Design the piece between a robot's last joint and whatever tool the customer fits. One goes on each of 100 arms a year.

Datum: the joint's output face and axis. The tool face lies 12.2 mm above it.

- Tool side: ISO 9409-1-50-4-M6, that is four M6 threads on a 50 mm circle at 45°, a 6 mm dowel hole on the same circle at 0°, and a 31.5 mm recess. Tool pilots are up to 6 mm high.
- Joint side: a pilot 31.46 mm in diameter and 6 mm high; eight M3 x 25 screws on a 54 mm circle from 22.5°, whose heads must seat 6 mm above the datum; a 3 mm dowel at 180° on that circle.
- The wrist's casing ends at 88 mm in diameter, 0.8 mm below the datum, and the flange should run on from it. A felt ring on the casing, 82 to 87 mm in diameter, closes that gap and rubs on the flange's lower face, which must be flat there.
- Load: 10 kg, with peaks of 70 N m in bending or twist.
- Tools are changed often, in coolant mist.

Both pilots have the same nominal diameter, so one straight 31.5 mm bore serves both. The joint's pilot fills its lower 6 mm, and the upper 6.2 mm is the tool's recess. Tool and joint are centred by one surface, cut in one pass.

The disc is turned from 7075-T6, whose strength suits threads that are used often, then drilled and anodised. The M6 threads run through the full 12.2 mm, two diameters. A 70 N m bending peak loads the worst of them with about 2 x 70 / (4 x 0.025) = 1,400 N.

The M3 heads sit in counterbores 6.2 mm deep, so they are sunk below the tool face with 6 mm of metal under them. They lie between the M6 threads and the dowel hole, with about 4 mm of wall to each. The outside is 88 mm, flush with the wrist, and steps to 80 mm for the last 2 mm.

CAD program (CadQuery, mm):

```python
"""Tool flange. z = 0 is the seat of the joint's cartridge (its drive unit) in the wrist; the datum, the joint's output face, lies at z = 35 and the tool face at z = 47.2."""

import cadquery as cq

WRIST_L = 140
WRIST_END = 127
SEAM = 0.8
CLEAR = {2.5: 2.9, 3: 3.4, 4: 4.5, 5: 5.5, 6: 6.6, 8: 9, 10: 11}
HEAD = {2.5: 4.5, 3: 5.5, 4: 7, 5: 8.5, 6: 10, 8: 13, 10: 16}
DOWEL_PLAY = 0.05

# J4, J5 and J6
ring_h, brim_t = 16, 3
spline_pcd, spline_h = 54, 6.5
m, out_screws = 3, 8
flange_t, out_t = 4, 4.5
pilot = 31.5
plate = 6

ring_z = flange_t + brim_t
ring_top = ring_z + ring_h
spline_z = ring_top + 1
spline_top = spline_z + spline_h
out_z = spline_top + out_t

TOOL_FLANGE_T = WRIST_L - WRIST_END - SEAM
ISO_PCD, ISO_DOWEL = 50, 6  # ISO 9409-1-50-4-M6

# The disc with its raised tool face
flange = (
    cq.Workplane("XY", origin=(0, 0, out_z))
    .circle(44)
    .extrude(TOOL_FLANGE_T - 2)
    .faces(">Z").edges().chamfer(1)
    .faces("<Z").edges().chamfer(0.3)
    .faces(">Z").workplane()
    .circle(40)
    .extrude(2)
    .faces(">Z").edges().chamfer(0.5)
)

# The pilot bore, chamfered at both ends
flange = (
    flange.faces(">Z").workplane()
    .hole(pilot)
    .faces("<Z or >Z").edges(cq.selectors.RadiusNthSelector(0)).chamfer(0.5)
)

# Screws and dowel to the joint's output
flange = (
    flange.faces(">Z").workplane(origin=(0, 0, 0))
    .polarArray(spline_pcd / 2, 180 / out_screws, 360, out_screws)
    .cboreHole(CLEAR[m], HEAD[m] + 0.5, TOOL_FLANGE_T - plate)
    .faces(">Z").workplane(origin=(0, 0, 0))
    .pushPoints([(-spline_pcd / 2, 0)])
    .hole(m + DOWEL_PLAY)
)

# Tapped holes and dowel for the tool
flange = (
    flange.faces(">Z").workplane(origin=(0, 0, 0))
    .polarArray(ISO_PCD / 2, 45, 360, 4)
    .hole(6)
    .faces(">Z").workplane(origin=(0, 0, 0))
    .pushPoints([(ISO_PCD / 2, 0)])
    .hole(ISO_DOWEL + 0.01)
)

result = flange
```
